The lever valve that raises and lowers a ram on a glue trolley needs a support. It stands on the trolley's steel platform, and heights count from there.

The valve's body is 22 mm deep and has two through holes for M4, one above the other, at heights 126 and 144. Its back must be fully supported at both holes. Air fittings leave the valve to the left and right, so stay within 12 mm of the holes' centre line on either side. Behind the valve's back there is 14 mm to the platform's edge.

The lever's knob ends at height 213. In use it is moved with a light hand, but people will grab it to pull the trolley along: reckon with 200 N there, in any direction. The trolley is painted as a whole. One per trolley, 300 a year.

People pulling at the knob set the section. 200 N at 213 mm put 42,600 N mm on the foot. A strip 20 mm wide and 12.7 mm thick has 20 x 12.7² / 6 = 538 mm³ in its weak direction, so it sees 79 MPa, and 94 MPa when pulled cornerwise, under half of what S235 yields at.

It is a plain strip, cut by laser from 12.7 mm plate and 158 mm long, which leaves 14 mm above the upper screw. Mild steel lets it be welded straight onto the platform and painted with it.

Two M4 threads go right through. An M4 x 30 passes the 22 mm valve and leaves 8 mm in the steel, so no nuts are needed behind. With 20 mm of width the post stays inside the space between the fittings.

The part in FreeCAD (millimetres):

```python
"""Valve post."""

import FreeCAD as App
import Part
from FreeCAD import Vector

VALVE_POST_SIZE = (20, 12.7, 158)
LEVER_SCREWS = [(0, 126), (0, 144)]

post = Part.makeBox(*VALVE_POST_SIZE, Vector(-VALVE_POST_SIZE[0] / 2, 0, 0))
holes = [Part.makeCylinder(4 / 2, VALVE_POST_SIZE[1], Vector(x, 0, z), Vector(0, 1, 0)) for x, z in LEVER_SCREWS]

result = post.cut(holes)
Part.show(result)
```
